- Job: a cross shaft that turns two lifting links, one at each end, from a crank inside a sealed housing.
- Datum: the machine's middle, left positive.
- Crank, already in place: hexagon bore 14.08 mm across flats, from -26.7 to +0.7 mm. It leads the links by 51 degrees, clockwise seen from the left.
- Bushes in the housing's walls, 45 to 58 mm out: 14 mm on the left, 16 mm on the right. An O-ring sits inside each, 43 mm out. Rings and bushes are pushed on after the shaft.
- Links: square holes of 10 mm, 58.1 to 68.1 mm out.
- The shaft goes in from the right.
- Torque: 32 N·m from the drive; 75 N·m if the machine is wrongly hoisted, shared by both ends.
- Sewage at the ends.
- 100 a year.

The shaft has to pass through the crank, so it grows from left to right. The 14 mm journal slips through the hexagon bore, the shaft's own 14 mm hexagon follows, and the 16 mm journal comes last. No cross hole weakens it.

Squares of 9.92 mm at both ends turn the links, and an M5 thread in each end holds them on. The hexagon is set so that the crank leads by 51 degrees.

In a wrong hoist each square carries 37.5 N·m. That is 37,500 / (0.208 x 9.92³) = 185 MPa, and about 195 with the thread's hole. A jerk could double it and reach the yield point, so the squares are the weak spot.

Stainless 420 resists sewage and can be hardened. The bar is bought toughened, turned and milled; the journals are induction-hardened and ground. A shallow ramp, 1.5 mm long and 0.5 mm deep, leads each O-ring onto its journal.

The part in CadQuery (millimetres):

```python
"""Lift shaft. The crawler hangs on it if it is hoisted with the lift raised, so it is hardened, and no cross hole weakens it. z runs to the left from the machine's middle, x along the links."""

import math

import cadquery as cq

PITCH = {2: 0.4, 2.5: 0.45, 3: 0.5, 4: 0.7, 5: 0.8, 6: 1, 8: 1.25, 12: 1.5}
LINK_T = 10
REAR_LINK_X = 58.1
LIFT_JOURNALS = {"left": 14, "right": 16}  # the shaft goes in from the right, and its hexagon follows the thinner journal
LIFT_HEX = 14
LIFT_SQUARE = 10
LIFT_PLAY = 0.08
LIFT_RAMP_L, LIFT_RAMP_H = 1.5, 0.5  # an 18 degree lead-in for the O-ring on each journal (ISO 3601-2), its edges rounded by polishing
CRANK_LEAD = 51
CRANK_W = 27.4
SCREW_X = -13


def tapped(z, way, m, reach):
    """Blind threads for screws that reach so far in."""
    pitch = PITCH[m]
    plane = cq.Workplane("XY", origin=(0, 0, z))
    thread = plane.circle(m / 2).extrude(way * (reach + 1.6 * pitch))
    core = plane.circle((m - pitch) / 2).extrude(way * (reach + 3.3 * pitch))
    return thread.union(core)


def ramp(r, z):
    return [(r, z - LIFT_RAMP_L), (r - LIFT_RAMP_H, z), (r, z + LIFT_RAMP_L)]


LIFT_HEX_X = (SCREW_X - CRANK_W / 2, SCREW_X + CRANK_W / 2 + 1)

end, (thin, d), (start, stop) = REAR_LINK_X + LINK_T - 0.2, LIFT_JOURNALS.values(), LIFT_HEX_X
edge = 1

result = (
    cq.Workplane("XZ")
    .polyline([
        (0, -end),
        (d / 2 - edge, -end),
        (d / 2, -end + edge),
        *ramp(d / 2, -REAR_LINK_X),
        (d / 2, stop - 1),
        (thin / 2, stop),
        *ramp(thin / 2, REAR_LINK_X),
        (thin / 2, end - edge),
        (thin / 2 - edge, end),
        (0, end),
    ])
    .close()
    .revolve(360, (0, 0), (0, 1))
)

around_hex = (
    cq.Workplane("XY", origin=(0, 0, start))
    .transformed(rotate=(0, 0, 30 - CRANK_LEAD))
    .circle(d)
    .polygon(6, LIFT_HEX / math.cos(math.radians(30)))
    .extrude(stop - start)
)
result = result.cut(around_hex)

for s in (1, -1):
    around_square = (
        cq.Workplane("XY", origin=(0, 0, s * REAR_LINK_X))
        .rect(2 * d, 2 * d)
        .rect(LIFT_SQUARE - LIFT_PLAY, LIFT_SQUARE - LIFT_PLAY)
        .extrude(s * LINK_T)
    )
    result = result.cut(around_square).cut(tapped(s * end, -s, 5, 11))
```
